A running robot has no hands, and each forearm needs an end piece that closes its hollow shell and takes the knocks of a fall. The shell ends in a nearly round opening, 20 x 20.4 mm outside with a 1.8 mm wall, and nothing else is near. The arm carries no load, works outdoors in light rain, and 60 tips are used a year.

What hits the ground first should be solid and blunt. The tip is therefore a full body of PA12, without a cavity. It starts with the shell's own outline, so that the joint is flush, and rounds off over 14 mm to an end about 8 mm across.

A round peg, 15.6 mm in diameter and 8 long, enters the shell's opening of about 16.4 mm. The play is filled with glue, which also shuts out water, and no screw is needed in so small a piece.

Sintering makes the peg and the rounded end together without a tool, and paint gives it a colour of its own. A broken tip has to be cut off and its seat cleaned, which is accepted for so cheap a part.

CAD program (CadQuery, mm):

```python
"""Forearm tip."""

import math
import cadquery as cq

FOREARM = 212
z, x0, x1, y0, y1, n = -198, -10, 10, 4.6, 25, 2.6


def section(z, x0, x1, y0, y1, power):
    """An outline at height z; fullness 2 is an ellipse and 6 nearly square."""
    y, half, edges = (y0 + y1) / 2, (y1 - y0) / 2, []
    mid = (x0 + x1) / 2
    for deep, way in ((x1 - mid, 1), (x0 - mid, -1)):
        turns = [k * math.pi / 400 for k in range(401)]
        fine = [
            cq.Vector(
                mid + deep * (math.sin(t) ** (2 / power) if 0 < k < 400 else 0),
                y - way * half * math.copysign(abs(math.cos(t)) ** (2 / power), math.cos(t)),
                z,
            )
            for k, t in enumerate(turns)
        ]
        run = [0]
        for a, b in zip(fine, fine[1:]):
            run.append(run[-1] + (b - a).Length)
        points, i = [fine[0]], 0
        for k in range(1, 14):
            s = run[-1] * k / 14
            while run[i + 1] <= s:
                i += 1
            points.append(fine[i] + (fine[i + 1] - fine[i]) * ((s - run[i]) / (run[i + 1] - run[i])))
        points.append(fine[-1])
        tangents = [cq.Vector(w * way * run[-1] / 14, 0, 0) for w in (1, -1)]
        edges.append(cq.Edge.makeSpline(points, tangents=tangents, parameters=list(range(15)), scale=False))
    return cq.Wire.assembleEdges(edges)


def even(rows):
    """Rows at even steps, on curves that pass through the given ones and never overshoot them."""
    steps = [math.hypot(b[0] - a[0], max(abs(v - u) for u, v in zip(a[1:5], b[1:5]))) for a, b in zip(rows, rows[1:])]
    rates = [[(v - u) / h for u, v in zip(a, b)] for a, b, h in zip(rows, rows[1:], steps)]
    slopes = [
        rates[0],
        *([2 * p * q / (p + q) if p * q > 0 else 0 for p, q in zip(a, b)] for a, b in zip(rates, rates[1:])),
        rates[-1],
    ]
    out, count = [], min(max(round(sum(steps) / 14), 12), 30)
    for i in range(count):
        s, k = i * sum(steps) / (count - 1), 0
        while k < len(steps) - 1 and s > steps[k]:
            s, k = s - steps[k], k + 1
        t, h = s / steps[k], steps[k]
        out.append([
            (1 + 2 * t) * (1 - t) ** 2 * a + t * (1 - t) ** 2 * h * p + t * t * (3 - 2 * t) * b + t * t * (t - 1) * h * q
            for a, b, p, q in zip(rows[k], rows[k + 1], slopes[k], slopes[k + 1])
        ])
    return out


def skin(rows):
    """A smooth body along Z through rows."""
    return cq.Solid.makeLoft([section(*r) for r in even(rows)])


tip = skin([
    (-FOREARM, x0 + 6, x1 - 6, y0 + 6, y1 - 6, 2),
    (-FOREARM + 3, x0 + 2.5, x1 - 2.5, y0 + 2.5, y1 - 2.5, 2.2),
    (-FOREARM + 8, x0 + 0.5, x1 - 0.5, y0 + 0.5, y1 - 0.5, 2.4),
    (z, x0, x1, y0, y1, n),
])
spigot = cq.Workplane("XY", origin=(0, (y0 + y1) / 2, z)).circle(7.8).extrude(8)

result = cq.Workplane(obj=tip).union(spigot)
```
